- Job: carry the overhanging side of a heavy cart's deck, from the main beam out to the edge.
- Datum: the beam's outer face and the deck's underside.
- Beam: 200 mm deep hollow section, outside corner radius 16.
- Edge member: steel angle 8 mm thick. Its upright leg's inner face is 234 mm out. Its level leg has its top 112 mm below the deck and runs 72 mm inward from there; root radius about 11.
- Worst load: one foot of a 6.5 t machine at the deck's edge, 250 mm out, 16 kN.
- Five a side, in line with the cross beams; 1,000 a year.

This is a cantilever, so its depth should follow the bending moment. An 8 mm S235 plate, laser-cut, gives that taper at no extra cost and welds straight into the frame.

It is 180 mm deep at the beam and 112 mm at the edge angle. At the root 16,000 x 250 = 4.0 kN m acts on 8 x 180²/6 = 43,200 mm³, which is 93 MPa. Along the taper the stress stays below 100 MPa.

The root stops 20 mm above the beam's lower face, clear of the 16 mm corner radius, so the weld's lower end lies on flat wall. At the outer end a flat lower edge rests on the angle's level leg, and a 12 mm corner cut clears its root radius. The top is straight and supports the deck over the full 234 mm.

The model, in build123d:

```python
"""Outrigger."""

from build123d import *

DECK_W = 1800
OVERHANG = 8
FRAME_Y = DECK_W / 2 - OVERHANG
EDGE = (80, 120, 8)
RIB_T = 8
MAIN, MAIN_Y = (100, 200, 8), 600
MAIN_OUT = MAIN_Y + MAIN[0] / 2


def outline(*corners, plane=Plane.XY):
    """A polygon of corners (u, v) or (u, v, radius)."""
    if sum(a[0] * b[1] - b[0] * a[1] for a, b in zip(corners, corners[1:] + corners[:1])) < 0:
        corners = corners[::-1]
    with BuildSketch(plane) as face:
        Polygon(*[c[:2] for c in corners], align=None)
        for u, v, radius in (c for c in corners if len(c) == 3):
            fillet(face.vertices().sort_by_distance((u, v, 0))[0], radius)
    return face.sketch


reach, tip = FRAME_Y - EDGE[2] - MAIN_OUT, EDGE[2] - EDGE[1]
with BuildPart() as rib:
    extrude(outline((0, 0), (reach, 0), (reach, tip + 12), (reach - 12, tip), (reach - EDGE[0], tip), (0, 20 - MAIN[1])), RIB_T)

result = rib.part
```
